This screw drives the camera lift of a pipe crawler. Its datum is the free face of the front thrust bearing; minus is toward the motor.

- Nut: bronze, 12 x 2 mm trapezoidal, right hand, 20 mm long. Its middle travels from -16.6 to -42.3.
- Two thrust bearings, 8 x 19 x 7, at 0 to 7 and 12 to 19, stand on either side of a wall with an 8 mm bush. They must run without play.
- A housing wall stands at 33.
- Motor shaft: 6 mm with a flat 0.5 mm deep, ending at -47.5. It may carry torque only, no thrust.
- The motor's plate, from -61 to -53, has a 13 mm hole.
- Load: 940 N toward the front bearing, and up to 1.1 N m.
- Greased, inside a sealed housing. 200 a year.

Travel and nut together need 46 mm of thread, so 47 mm is cut at full depth. I turn the screw from toughened 42CrMo4: hard enough to run in bronze, and still easy to thread.

A 14 mm collar passes the thrust to the front bearing. Inside its chamfer, its ring face of 90 mm² sees 940 / 90 = 10 MPa. Behind it an 8 mm journal runs through both bearings and the bush, and ends in an M8 thread. A lock nut there draws the two bearings against the wall, which takes out the play.

The motor's shaft enters a D-shaped bore in the nose, 9 mm deep. The bore ends 0.5 mm beyond the shaft, so no thrust reaches the motor. A drilled relief at its end gives the broach room. The wall round the bore is 1.7 mm thick, and 1.1 N m stresses it by only about 8 MPa.

CAD program (CadQuery, mm):

```python
"""Lift screw. Right hand; the motor's shaft drives it by its flat, and floats lengthwise in the bore.

The brief's datum, the free face of the front thrust bearing, lies at z = 29; -z is toward the motor.
"""

import cadquery as cq
import math

SHAFT_FLAT = 0.5  # on the small gearmotors
SCREW_D = 12
SCREW_CORE = 9.4
SCREW_NOSE, SCREW_THREAD, SCREW_COLLAR, SCREW_END, SCREW_BORE = -27, 23.5, (14, 26.5, 29), 60, 9
SCREW_BEARING, SCREW_BUSH = (8, 19, 7), (8, 10, 5)  # two thrust ball bearings of 3.9 kN, set without play by the lock nut
CARRIER_WALL = SCREW_COLLAR[2] + SCREW_BEARING[2]
CARRIER_REAR = CARRIER_WALL + SCREW_BUSH[2]
LOCK_NUT_AT = CARRIER_REAR + SCREW_BEARING[2]
LIFT_MOTOR = dict(d=32, gear=27, can=40, encoder=7, boss=19, boss_h=2, shaft=6, shaft_l=13.5, pcd=26, screws=4, m=3, deep=5)


def section(*points):
    """Half section of a round piece through (diameter, z) points; a third number chamfers that corner."""
    corners, outline = [cq.Vector(p[0] / 2, p[1]) for p in points], []
    for k, p in enumerate(points):
        here, neighbours = corners[k], (corners[k - 1], corners[(k + 1) % len(points)])
        outline += [here + (n - here).normalized() * p[2] for n in neighbours] if len(p) > 2 else [here]
    return cq.Workplane("XZ").polyline(outline).close()


def flat_bore(motor):
    """Fits the motor's shaft and its flat."""
    r = (motor["shaft"] + 0.03) / 2
    flat = r - SHAFT_FLAT
    half = math.sqrt(r**2 - flat**2)
    return (
        cq.Workplane("XY", origin=(0, 0, SCREW_NOSE))
        .moveTo(flat, half)
        .threePointArc((-r, 0), (flat, -half))
        .close()
        .extrude(SCREW_BORE)
    )


def drilled_hole(d, depth):
    """A hole up from z = 0, ending in a drill's point."""
    return section((0, 0), (d, 0), (d, depth), (0, depth + 0.3 * d)).revolve(360, (0, 0, 0), (0, 1, 0))


journal, (collar, start, end) = SCREW_BEARING[0], SCREW_COLLAR
thread_from = LOCK_NUT_AT - 1
screw = section(
    (0, SCREW_NOSE),
    (SCREW_CORE, SCREW_NOSE, 0.4),
    (SCREW_CORE, -SCREW_THREAD - 1),
    (SCREW_D, -SCREW_THREAD - 1, 1),
    (SCREW_D, SCREW_THREAD),
    (SCREW_CORE, SCREW_THREAD),
    (SCREW_CORE, start),
    (collar, start),
    (collar, end, 0.3),
    (journal - 0.02, end),
    (journal - 0.02, thread_from),
    (journal, thread_from),
    (journal, SCREW_END, 0.8),
    (0, SCREW_END),
).revolve(360, (0, 0, 0), (0, 1, 0))
screw = screw.cut(flat_bore(LIFT_MOTOR))
screw = screw.cut(
    drilled_hole(LIFT_MOTOR["shaft"] - SHAFT_FLAT, SCREW_BORE + 2).translate((-SHAFT_FLAT / 2, 0, SCREW_NOSE))
)

result = screw
```
